In a 48 V vehicle, the motors' current passes from an isolator switch to a contactor beside it. This part joins the two terminals.

- Datum: the contactor's upright M6 stud, at its seat.
- The isolator's M6 stud is horizontal and points at the contactor's stud. Its axis is 16 mm above the datum, and its seat is 44 mm away.
- Both seats are 12 mm across, and the nuts are 10 mm across flats.
- On one side, a live bar has its edge 14 mm from the isolator stud's axis. Keep at least 5 mm of air.
- Current: 58 A for long periods, 120 A at peak.
- The units are mounted on separate sheets, so expect a few tenths of a millimetre of error.
- Enclosed, but damp can occur. 5 a year.

A cable is the obvious answer, but a crimp lug is 29.5 mm from hole to wire. Hung on the isolator's stud, one would end 13.5 mm below the contactor's seat; the other, on the contactor, would end 14.5 mm from the isolator's seat, and the wire would have no room to bend between them. A solid angle of copper fits.

It is 16 mm wide and 2 mm thick, 32 mm² in section. The path is about 60 mm long, so its resistance is 0.0172 × 0.06 / 32 = 32 µΩ, and 120 A heats it by only 0.5 W. At that width, 6 mm of air remains to the live bar.

One bend is enough: a 24 mm leg hangs on the isolator's stud, and a 52 mm foot lies on the contactor. The holes are 6.6 mm, which lets each end shift 0.3 mm on its stud, and both stand clear of the bend so that the nuts sit flat. It is laser cut, bent and then tinned, so that the contact faces do not tarnish in damp air.

CAD program (build123d, mm):

```python
"""Contactor link. Z is up, and y runs from the isolator's seat to the contactor; the brief's datum, the contactor's stud at its seat, is at (0, 44, 0)."""

from build123d import *

chassis_top = 396
sheet_t = 2  # all bent sheet, inner radius one thickness
bulk_plate_y = 380
isolator_at = (-105, 455)
isolator_stud_x, isolator_depth = 11, 36
stud_d = 6
stud_seat = 18
link_w = 16  # copper links, 32 mm2
fuse_places = [Pos(x, -296) * Rot(0, 0, 90) for x in (-152, -124)]
fuse_stud = 16
contactor_place = Pos(-81, -300) * Rot(0, 0, 90)
contactor_stud = 13
contactor_seat = 43
clear = {3: 3.4, 4: 4.5, 5: 5.5, 6: 6.6, 8: 9, 10: 11}
ON = (Align.CENTER, Align.CENTER, Align.MIN)


def spot(place, x=0, y=0):
    p = (place * Pos(x, y)).position
    return p.X, p.Y


def pair(place, x=0, y=0):
    return [spot(place, -x, -y), spot(place, x, y)]


def facing(point, way):
    return Plane(origin=point, z_dir=way).location


def turned(*profile):
    """A solid of revolution about Z from (radius, z) points."""
    with BuildPart() as part:
        with BuildSketch(Plane.XZ):
            Polygon(*profile, align=None)
        revolve(axis=Axis.Z)
    return part.part


def rod(d, z0, z1, points=((0, 0),), mode=Mode.ADD):
    with Locations(*[(x, y, z0) for x, y in points]):
        Cylinder(d / 2, z1 - z0, align=ON, mode=mode)


def bore(d, z0, z1, points=((0, 0),)):
    rod(d, z0, z1, points, Mode.SUBTRACT)


def slab(w, l, z0, z1, r=0, at=(0, 0), mode=Mode.ADD):
    with BuildSketch(Plane.XY.offset(z0)) as outline:
        with Locations(at):
            RectangleRounded(w, l, r) if r else Rectangle(w, l)
    extrude(outline.sketch, z1 - z0, mode=mode)


def plain(at, along, d, depth):
    return {"at": list(at), "along": list(along), "d": d, "depth": depth}


def drill(holes):
    """Cuts drilled and tapped holes, each with its drill point."""
    for hole in holes:
        r, depth = hole["d"] / 2, hole["depth"]
        mouth = [(hole["tap"] / 2, 0), (hole["tap"] / 2, hole["tap_depth"]), (r, hole["tap_depth"])] if "tap" in hole else [(r, 0)]
        add(facing(hole["at"], hole["along"]) * turned((0, 0), *mouth, (r, depth), (0, depth + 0.6 * r)), mode=Mode.SUBTRACT)


def folded(line):
    """The section of a bent sheet about its middle line."""
    with BuildSketch() as section:
        with BuildLine():
            FilletPolyline(*line, radius=1.5 * sheet_t)
        trace(line_width=sheet_t)
    return section.sketch.clean()


def bent(line, plane, width):
    with BuildSketch(plane) as section:
        add(folded(line))
    extrude(section.sketch, width / 2, both=True)


isolator_studs, isolator_seat_y = pair(Pos(isolator_at), isolator_stud_x), isolator_depth - bulk_plate_y
fuse_outs, fuse_ins = zip(*[pair(place, fuse_stud) for place in fuse_places])
contactor_out, contactor_in = pair(contactor_place, y=contactor_stud)
link_frames = [Pos(x, isolator_seat_y, chassis_top + seat) for (x, _), seat in zip(isolator_studs, (stud_seat, contactor_seat))]
fuse_link, contactor_link = [(isolator_at[1] - frame.position.Z, [spot(frame.inverse(), *p) for p in studs])  # rise, holes of the foot
                             for frame, studs in zip(link_frames, (fuse_outs, [contactor_in]))]


def copper_link(rise, holes):
    """Hangs on a stud of the isolator at y = 0, and lies with its foot on the studs below."""
    left, reach = min(holes)
    with BuildPart() as part:
        bent([(sheet_t / 2, rise + link_w / 2), (sheet_t / 2, sheet_t / 2), (reach + link_w / 2, sheet_t / 2)], Plane.YZ, link_w)
        slab(link_w - left, link_w, 0, sheet_t, at=(left / 2, reach))
        bore(clear[stud_d], 0, sheet_t, holes)
        drill([plain((0, 0, rise), (0, 1, 0), clear[stud_d], sheet_t)])
    return part.part


result = copper_link(*contactor_link)
```
